On each side of a hip exoskeleton the pelvic belt has to hang from the frame, yet come off for washing. Design the piece that it hangs on: 400 a year.

Two round posts, 9 mm across, face the wearer in one plane, 93.1 mm apart. An M4 screw goes through the middle of each into a thread behind. Between the posts there is only air. A strip of self-adhesive hook tape, 16 mm wide and 83 mm long, lies on the wearer's side, and a 3 mm rivet at mid-span keeps it from peeling. A loop-faced cushion on the belt grips the tape.

Count on a tug of 50 N at mid-span when the belt is pulled off. Sweat reaches it, and a hand may slide along its edges.

A flat strip is enough: the posts set its line and the tape needs a plain face. It is a slot shape 16 mm wide, the tape's width, with round ends about the two screws, so it has no corners to catch.

At mid-span the rivet hole of 3.2 mm leaves 12.8 mm. With the ends taken as free, 50 N × 93 mm / 4 = 1.16 N m, and on 12.8 × 1.9 mm that is about 150 MPa. Aluminium 6061-T6 yields at about 240 MPa or more, so 1.9 mm will do.

The screw holes are 4.5 mm, to take up the spread of printed posts. The strip is laser-cut, tumbled to take the edge off for the hand, and anodised against sweat.

CAD program (build123d, mm):

```python
"""Belt anchor."""

import math
from build123d import *

BRIDGE_ANGLE = 156
ARM_ANGLE = 115
ARM_OFFSET = 18.5
ANCHOR_BRIDGE_S = 70
ANCHOR_ARM_S = 120
ANCHOR_W = 16
ANCHOR_T = 1.9
RIVET_D = 3


def polar(radius, angle, z=0):
    return Vector(radius * math.cos(math.radians(angle)), radius * math.sin(math.radians(angle)), z)


def along(angle, distance, across=0, z=0):
    """A point on a frame that leaves the hip axis at that angle."""
    return polar(distance, angle, z) + polar(across, angle - 90)


ANCHOR_ENDS = [along(BRIDGE_ANGLE, ANCHOR_BRIDGE_S), along(ARM_ANGLE, ANCHOR_ARM_S, ARM_OFFSET)]
ANCHOR_L = (ANCHOR_ENDS[1] - ANCHOR_ENDS[0]).length

with BuildPart() as anchor:
    with BuildSketch():
        SlotCenterToCenter(ANCHOR_L, ANCHOR_W)
        Circle(RIVET_D / 2 + 0.1, mode=Mode.SUBTRACT)
        with GridLocations(ANCHOR_L, 0, 2, 1):
            Circle(2.25, mode=Mode.SUBTRACT)
    extrude(amount=ANCHOR_T)

result = anchor.part
```
